This part is the handle of a thumb-operated pipette and must fit manifolds of several channel counts, each on an M20×1 adapter braked by an O-ring in a 21 mm bore. Measured up from its lower end, it holds the adapter's thread at 4 to 11 mm, three 15.8 mm digit drums at 30 to 50 mm, a 1.5 × 16 mm pinion axle 9.8 mm behind the main axis from 31 mm, a volume nut that slides 18 mm without turning under a stop at 74.5 mm, a 14.2 mm spring standing at 76.5 mm around a 6.2 mm plunger, a finger hook from 83.5 mm, an M18×1 calibration nut with its own O-ring from 90 mm, and, 13.6 mm behind the axis, a 0.5 module ejector pinion that rolls 6 mm down from 78.5 mm. It also holds a clear 10.6 × 55 mm window, centred 54 mm up one side, a click spring on top of the drums, backed at 50.8 mm, a pusher that snaps over the back and slides 12 mm down, and a 2.8 mm ejector spring that stands at 49 mm, 12.5 mm behind the axis. It takes 40 N from the thumb, 60 × 49.5 = 2,970 N mm at the adapter, steam at 121 °C and ethanol, carries a soft PP-based grip, and is needed 20,000 times a year.

A single moulding puts the adapter, counter, stops and plunger on one axis. PP-GF30 withstands steam and ethanol, is stiffer than plain PP, and lets the PP-based grip bond to it.

The bore is drafted from both ends, and the two halves leave a 2 mm web between 74.5 and 76.5 mm. Its underside stops the volume nut and its top carries the spring, while a 7 mm hole passes the plunger. Four ribs in the lower bore keep the nut from turning.

Smooth bores of 21 and 18.2 mm lie outside the two threads, so neither brake O-ring is dragged across a thread. The pinion axle snaps in from behind through a 1.4 mm throat. A rack moulded into the back gives the ejector pinion fixed teeth to roll on.

The front of the foot would be up to 6 mm thick and could sink as it cools, so an 11 mm deep slot cores it out.

The part in build123d (millimetres):

```python
"""Body.

Heights run along the main axis from a point 95.5 mm below the body's lower end, so take off 95.5 for the brief's heights.
The hook points to +x, the window to +y.
"""

from functools import cache
from math import pi, radians, tan
from build123d import *

CUT, KEEP = Mode.SUBTRACT, Mode.INTERSECT
DRAFT, SNAP_PLAY = 0.6, 0.15  # a barb passes its catch by the play
CORNER_R, ROOT_R = 0.75, 0.4  # inside corners of the filled mouldings: between walls, and at ribs and steps
BODY_Z, RAIL_Z, SEAM_Z, BARB_Z, SPIGOT_TOP = 95.5, 111, 179, 188, 193
FOOT_ROWS = ((BODY_Z, 13.8, 15.6, 12.6, 0.3), (108, 16.2, 16.1, 12.3, 0.3))
GRIP_ROWS = (FOOT_ROWS[1], (112, 14.2, 16.3, 12.2, 0.5), (117, 13.1, 16.6, 12.1, 0.7), (124, 12.9, 16.9, 12, 0.8),
             (134, 13.4, 17.3, 12, 0.9), (148, 14.6, 17.9, 12, 1), (164, 16.2, 18.6, 12, 1), (SEAM_Z, 17, 19.3, 12, 1))
FLANK_FRONT, FLANK_BACK, BACK_X = 7.6, -8, -10.9
TUBE_R = 10.8
BOSS_R = 11.5
SPIGOT_R = 10.3
BARB_X = 2.2, 7.2
ADAPTER_D, CALIBRATION_D, ADAPTER_SEAT, ADAPTER_THREAD_TOP = 20, 18, 99.5, 106.5  # threads of pitch 1
ADAPTER_BRAKE_R = 10.5
CALIBRATION_BRAKE_R = 9.1
WINDOW_Z, WINDOW_H, WINDOW_W, SIGHT_X, PRY_Z = 149.5, 55, 10.6, 4.5, 163.5
LIP_Y = 7.35
GROOVE_Z = 113
GROOVE_TOP = 177.5
STOP_Z = 170
WEB_TOP = 172
CALIBRATION_Z = 185.5
CALIBRATION_THREAD_TOP, TRIM = 189.3, 1  # the first stop can be set by this much either way
TRIM_Z = CALIBRATION_Z - TRIM
GUIDES = 4
COUNTER_Z = 125.4
COUNTER_MODULE = 0.7
RING_TEETH = 20
CARRY_TEETH = 8
AXLE_X, AXLE_Z, AXLE_L, PIN_D = -COUNTER_MODULE * (RING_TEETH + CARRY_TEETH) / 2, 126.5, 16, 1.5
CLICK_TOP = 146.3
CLICK_T = 0.15
CLICK_Z = CLICK_TOP - CLICK_T
MODULE = 0.5
PINION_TEETH = 12
PINION_W = 8
PINION_X = -13.6
PINION_Z = 174
PINION_R = MODULE * PINION_TEETH / 2
ROD_SPRING_X = -12.5
ROD_SPRING_Z = 144.5
FORK_Z = 165


def turned(*points):
    """A solid of revolution through (radius, height) points."""
    with BuildPart() as solid:
        with BuildSketch(Plane.XZ):
            Polygon(*points, align=None)
        revolve()
    return solid.part


def disc(radius, z0, z1):
    return turned((0, z0), (radius, z0), (radius, z1), (0, z1))


def block(x, y, z):
    """A box between two limits on each axis; a single number stands for minus and plus."""
    spans = [sorted(v) if isinstance(v, tuple) else (-v, v) for v in (x, y, z)]
    return Solid.make_box(*(b - a for a, b in spans), Plane(tuple(a for a, _ in spans)))


def drafted(sketch, depth, plane=Plane.XY, angle=DRAFT, both=False):
    """A sketch raised from a plane, its walls leaning in by the draft."""
    with BuildPart() as solid:
        for face in sketch.faces():
            with BuildPart() as island:
                extrude(face, depth, dir=(0, 0, 1))
                draft([f for f in island.faces() if abs(f.normal_at().Z) < 0.5], Plane.XY, angle)
        if both:
            mirror(about=Plane.XY)
    return solid.part.moved(plane.location)


def rim_near(solid, radius, z):
    """The circular edge that passes nearest to a (radius, height) point."""
    return solid.edges().filter_by(GeomType.CIRCLE).sort_by_distance((radius, 0, z))[0]


def oval(reach, half, full=1):
    """Control points of half an oval: an ellipse at fullness 0, squarer at 1."""
    side = [(0, half), ((0.55 + full / 4) * reach, half), ((1.325 - full / 8) * reach, (0.7 + full / 5) * half)]
    return [(x, -y) for x, y in side] + side[::-1]


@cache
def handle_form(rows, ruled=False):
    sections = []
    for z, front, back, half, full in rows:
        sides = oval(front, half, full), oval(-back, -half, full)
        sections.append(Wire([Edge.make_bezier(*[(x, y, z) for x, y in side]) for side in sides]))
    return Solid.make_loft(sections, ruled)


def rack(way, teeth):
    """Teeth on one side of the ejector pinion, pointing along way * x."""
    line = PINION_X - way * PINION_R
    flank = [(way * h, MODULE * (pi / 4 - 0.05) - h * tan(radians(20))) for h in (-1.4 * MODULE, 0.8 * MODULE)]
    with BuildPart() as row:
        with BuildSketch(Plane.XZ):
            with Locations([(line, PINION_Z + (k + 0.5) * pi * MODULE) for k in teeth]):
                Polygon(*flank, *[(x, -z) for x, z in flank[::-1]], align=None)
        extrude(amount=PINION_W / 2, both=True)
    return row.part


def bore_section(z, play=0):
    """The body's bore, round with two flats; it widens downward by the draft."""
    wider = (STOP_Z - z) * tan(radians(DRAFT)) - play
    with BuildSketch() as section:
        Circle(8.7 + wider)
        Rectangle(2 * (7.95 + wider), 20, mode=KEEP)
        with Locations([(side * (5.3 + wider), 8.55 + SNAP_PLAY + wider) for side in (-1, 1)]):  # ledges for the window's barbs
            Rectangle(3, 3, mode=CUT)
    return section.sketch


@cache
def lower_bore():
    with BuildSketch() as guides:
        with PolarLocations(8.8, GUIDES):
            Rectangle(4, 2.4)
    with BuildPart() as bore:
        add(drafted(bore_section(COUNTER_Z), STOP_Z - COUNTER_Z, Plane.XY.offset(COUNTER_Z)))
        add(drafted(guides.sketch, 25, Plane.XY.offset(CLICK_TOP), -DRAFT), mode=CUT)  # key the nut, back the click spring
        roots = bore.edges(Select.NEW).filter_by_position(Axis.Z, CLICK_Z + 1, STOP_Z - 1)
        fillet(roots, ROOT_R + 0.1)
        fillet(bore.edges().group_by(Axis.Z)[-1], ROOT_R)
        add(turned((0, ADAPTER_THREAD_TOP + 1), (9.43, ADAPTER_THREAD_TOP + 1), (9.25, COUNTER_Z), (0, COUNTER_Z)))
    return bore.part


def adapter_socket():
    r, top = ADAPTER_BRAKE_R, ADAPTER_THREAD_TOP + 1
    return turned((0, BODY_Z), (r + 0.3, BODY_Z), (r + 0.02, BODY_Z + 0.6), (r - 0.02, ADAPTER_SEAT), (ADAPTER_D / 2, ADAPTER_SEAT),
                  (ADAPTER_D / 2, top), (0, top))


def upper_bore():
    r, mouth = CALIBRATION_D / 2, CALIBRATION_BRAKE_R
    with BuildPart() as bore:
        add(turned((0, STOP_Z), (3.5, STOP_Z), (3.55, WEB_TOP), (8.3, WEB_TOP), (8.44, TRIM_Z), (r, TRIM_Z), (r, CALIBRATION_THREAD_TOP),
                   (mouth - 0.02, CALIBRATION_THREAD_TOP), (mouth + 0.02, SPIGOT_TOP - 0.5), (mouth + 0.3, SPIGOT_TOP), (0, SPIGOT_TOP)))
        fillet(rim_near(bore, r, WEB_TOP), CORNER_R)
    return bore.part


@cache
def grip_zone():
    """All that lies in front of the body's flanks and of its tube."""
    with BuildPart() as zone:
        for y, lean in ((-13, 0), (0, 0.2), (13, 0)):
            with BuildSketch(Plane.XZ.offset(y).shift_origin((lean, -y, lean))):
                with BuildLine():
                    edge = Bezier((FLANK_FRONT, 140), (FLANK_FRONT, 118), (8.2, 112), (10, 110.5), (18, 107.6))
                    Polyline(edge @ 1, (25, 107.6), (25, 182), (FLANK_FRONT, 182), edge @ 0)
                make_face()
        loft(ruled=True)
        add(disc(TUBE_R, 100, 185), rotation=(0, 0, 180), mode=CUT)
    return zone.part


@cache
def handle_blank():
    """The outside of body and grip together."""
    with BuildSketch() as rails:
        Polygon((-7, -8.3), (-7, 8.3), (BACK_X + 1, 8.3), (BACK_X, 7.1), (BACK_X, -7.1), (BACK_X + 1, -8.3), align=None)
    with BuildPart() as barbs:  # they hold the hook
        add(turned((0, BARB_Z), (SPIGOT_R + 0.5, BARB_Z), (SPIGOT_R + 0.5, BARB_Z + 0.6), (SPIGOT_R - 0.1, BARB_Z + 3), (0, BARB_Z + 3)))
        add(block(BARB_X[0], 12, 200), mode=CUT)
        add(block(BARB_X[1], 12, 200), mode=KEEP)
    with BuildPart() as blank:
        add([handle_form(FOOT_ROWS), handle_form(GRIP_ROWS)])
        split(bisect_by=Plane.YZ.offset(FLANK_BACK))
        add([disc(BOSS_R, BODY_Z, RAIL_Z), disc(SPIGOT_R, SEAM_Z, SPIGOT_TOP), barbs.part.moved(Pos(0, 0, SNAP_PLAY))])
        extrude(rails.sketch.moved(Pos(0, 0, RAIL_Z)), SEAM_Z - RAIL_Z, dir=(0, 0, 1))
        fillet(rim_near(blank, SPIGOT_R, SEAM_Z), ROOT_R)
    return blank.part


def window_blank(gap=0):
    """The pane before it is crowned; with a gap, its recess."""
    with BuildPart() as pane:
        with BuildSketch(Plane.XZ.offset(-10.6)):
            with Locations((0, WINDOW_Z)):
                RectangleRounded(WINDOW_W + 2 * gap, WINDOW_H + 2 * gap, 1.5 + gap)
        extrude(amount=-3)
        fillet(pane.edges().group_by(Axis.Y)[0], ROOT_R)
    return pane.part


def window_peg(radius, length):
    return Solid.make_cylinder(radius, length, Plane((0, 10.6, STOP_Z + 1), z_dir=(0, -1, 0)))


def window_tongue(gap=0):
    """Keeps the counter in the handle while the manifold is off"""
    return block(1.5 + gap, (8 - 3 * gap, 10.8), (COUNTER_Z - 2.8 - gap, COUNTER_Z - 1.6 + gap))


def foot_pocket():
    """Cores out the body's foot"""
    with BuildSketch() as pocket:
        SlotArc(Edge.make_circle(12.1, start_angle=-45, end_angle=45), 1.25)
    with BuildPart() as core:
        add(drafted(pocket.sketch, 11, Plane.XY.offset(BODY_Z)))
        fillet(core.edges().group_by(Axis.Z)[-1], ROOT_R)
    return core.part


def lip_grooves():
    """The pusher's lips run in them"""
    with BuildPart() as grooves:
        with BuildSketch(Plane.XY.offset(GROOVE_Z)):
            with Locations((FLANK_BACK, LIP_Y - 0.3)):
                RectangleRounded(1.5, 2, ROOT_R, align=(Align.MAX, Align.MIN))
            mirror(about=Plane.XZ)
        extrude(amount=GROOVE_TOP - GROOVE_Z, dir=(0, 0, 1))
    return grooves.part


with BuildPart() as body:
    add(handle_blank())
    add([grip_zone(), adapter_socket(), lower_bore(), upper_bore(), foot_pocket(), lip_grooves()], mode=CUT)
    # Window: recess, sight, pry notch, and holes for peg and tongue
    add(window_blank(0.1), mode=CUT)
    add(block(SIGHT_X, (5, 12), (COUNTER_Z - 1.5, CLICK_TOP - 0.5)), mode=CUT)
    add(block((-6.6, -5), (10.6, 13), (PRY_Z - 1.5, PRY_Z + 1.5)), mode=CUT)
    add([window_peg(0.95, 1.6), window_tongue(0.2)], mode=CUT)
    # Opening for the carry pinions, and a keyhole seat whose throat keeps their axle
    add(block((-12, -7), 3.8, (AXLE_Z + 2.3, AXLE_Z + AXLE_L - 2.3)), mode=CUT)
    with BuildSketch(Plane.XY.offset(AXLE_Z - 0.1)):
        throat = [(AXLE_X, PIN_D / 2 - 0.05), (AXLE_X - 0.4, PIN_D / 2 - 0.05), (BACK_X, PIN_D / 2 + 0.2)]
        Polygon(*throat, *[(x, -y) for x, y in throat[::-1]], align=None)
    extrude(amount=AXLE_L + 0.2, mode=CUT)
    with Locations((AXLE_X, 0)):
        add(disc(PIN_D / 2 + 0.01, AXLE_Z - 0.1, AXLE_Z + AXLE_L + 0.1), mode=CUT)
    # Fixed rack, and the ledge of the ejector spring
    add(block((-12, PINION_X + PINION_R + 1.25 * MODULE), PINION_W / 2 + 0.3, (FORK_Z, PINION_Z + 3.2)), mode=CUT)
    add(rack(-1, range(-5, 2)))
    add(block((ROD_SPRING_X - 1.3, BACK_X), 1.4, (ROD_SPRING_Z - 1.5, ROD_SPRING_Z)))

result = body.part
```
